The hood of our parts washer rides on two swinging rods a side. I need the cross member that makes the left and right front rods turn together when someone lifts the hood by one glove port.

Each front rod carries a 3 mm flange of 304, lying flat against the rod. The flanges' inner faces are 642 mm apart, and the hole in each will be cut to suit your part. On each inner face stand two screw heads, 8.5 mm across, 18 mm either side of your axis.

Reckon with 5 N m between the two ends. The hood hangs on the rods 327 mm from their pivot, and there one side may lag the other by 4 mm at most. The whole assembly swings through 67 degrees in warm, water-based spray. We build 3,000 washers a year, with one of these in each.

Stiffness in twist decides this part, not strength. A 16 x 2 mm tube has J = π/32 x (16⁴ - 12⁴) = 4,400 mm⁴. Under 5 N m it twists 5,000 x 642 / (77,000 x 4,400) = 0.0095 rad, which is 3.1 mm at the hood. A solid bar of the same weight would be 10.6 mm thick and lag about 11 mm. The shear stress is only 5,000 x 8 / 4,400 = 9 MPa.

The outside of 16 mm leaves 5.75 mm to each screw head, enough for a weld all round.

The tube is 304, like its flanges, because it is always wet. It is sawn square from stock and needs no machining. At 646 mm long it stands 2 mm deep in each flange. The flanges therefore locate it for welding, and its ends stay 1 mm clear of the rods.

The part in FreeCAD (millimetres):

```python
"""Torque tube."""

import FreeCAD as App
import Part
from FreeCAD import Vector

LINK_PLATE = 3  # thickness of the flanges
ROD_X = 328
ROD_T = 4
TORQUE_D = 16
TORQUE_WALL = 2
TORQUE_SEAT = 2
TORQUE_SPAN = 2 * (ROD_X - ROD_T - LINK_PLATE)
TORQUE_L = TORQUE_SPAN + 2 * TORQUE_SEAT
bore = TORQUE_D - 2 * TORQUE_WALL
outside = TORQUE_D
t = TORQUE_L

ring = Part.makeCylinder(outside / 2, t).cut(Part.makeCylinder(bore / 2, t))

result = ring
Part.show(result)
```
